A robot's first joint needs a fixed end stop on either side: rubber first, then steel. You design the post that makes this work.

Heights are from the base's deck. The deck is 14 mm thick and has a through M8 thread at each post. The moving stop is an M8 cap screw head, 13 mm across, which hangs from the arm between 9 and 17 mm and passes straight over the thread's axis. The arm's underside is at 17. The rubber is a bought cap, 19 mm across and 12.5 high, with a 12.5 mm hole 11.5 deep from below.

At peak torque the joint pushes with 2.1 kN, and an impact comes on top. Two per robot, 2,000 a year.

An M8 cap screw in the deck could be the steel stop itself, but its head would end at 8 mm and the moving head starts at 9. So the post is a spacer under that screw. Its 6 mm height puts the head between 6 and 14 mm, and the two heads overlap by 5 mm. An M8 x 20 then fills the 14 mm of thread.

The foot is a flange 19 mm across and 2.5 mm thick, on which the rubber cap sits. The cap's top comes to 15 mm, 2 mm below the arm, and its 11.5 mm hole just covers the neck and the screw's head. The neck is 13 mm, 0.5 mm over the cap's hole, so the cap grips it. A 0.5 mm chamfer leads it on.

It is a round part clamped under a screw head that takes a steel-on-steel blow, so I turn it from C45 bar, bore it 8.5 mm and plate it with zinc.

The part in build123d (millimetres):

```python
"""Stop post."""

from build123d import *

LEAD_IN = 0.5
HEAD = {3: 5.5, 4: 7, 5: 8.5, 6: 10, 8: 13}  # ISO 4762
POST_D = 19
POST_FLANGE, POST_NECK, POST_BORE = 2.5, 6, 8.5
UP = (Align.CENTER, Align.CENTER, Align.MIN)


def boss(d, z0, z1, at=((0, 0),), mode=Mode.ADD, on=Plane.XY):
    """Round bosses between two heights over a plane."""
    with Locations(*[on.location * Pos(x, y, min(z0, z1)) for x, y in at]):
        Cylinder(d / 2, abs(z1 - z0), align=UP, mode=mode)


def bore(d, z0, z1, at=((0, 0),), on=Plane.XY):
    boss(d, z0, z1, at, Mode.SUBTRACT, on)


with BuildPart() as post:
    boss(POST_D, 0, POST_FLANGE)
    boss(HEAD[8], POST_FLANGE, POST_NECK)
    chamfer(post.edges().sort_by(Axis.Z)[-1], LEAD_IN)
    bore(POST_BORE, 0, POST_NECK)

result = post.part
```
